A belt grinding unit is tilted by an air cylinder and a balance spring, and this lever brings their pull down to the motor's cradle. Distances are from the motor's axis and, for depth, from the belt's mid-plane: the cradle's upright apron has its outer face 155 mm to the left, between 100 and 150 mm below the axis and 100 to 345 mm deep; a flat yoke that holds both pins has its underside 88 mm above the axis and spans 120 to 230 mm left and 140 to 320 mm deep. Cylinder and spring pull sideways 165 mm above the axis with 2.2 kN together, the cylinder 275 mm deep and the spring 148. One per machine, 40 a year.

Bending at the apron's top edge sizes this lever. There 2.2 kN acts on 265 mm, which is 583 N m. A bar 50 mm wide and 25 thick has a section modulus of 5,208 mm³ and sees 112 MPa, about half the yield of S235. It is laser-cut from 25 mm plate.

The bar is 230 mm long. Its lower 42 mm lies flat on the apron and ends 8 mm above the apron's edge, so there is room to weld round its rounded corners. The top is cut square to sit under the yoke.

It stands 195 to 245 mm deep, between the two lines of pull. The cylinder twists it one way and the spring the other, so part of the twist cancels.

The model, in CadQuery:

```python
"""Tilt lever, drawn lying flat: x is the depth from the belt's mid-plane, y the height above the motor's axis, and the face at z = 25 goes against the apron."""

import cadquery as cq

MOTOR_H = 100
APRON_H = 50
LEVER_Y, LEVER_W, LEVER_T, LEVER_TOP = 195, 50, 25, 88

low = -MOTOR_H - APRON_H + 8

result = (
    cq.Workplane("XY", origin=(LEVER_Y, low, 0))
    .box(LEVER_W, LEVER_TOP - low, LEVER_T, centered=False)
    .edges("|Z and <Y")
    .fillet(12)
)
```
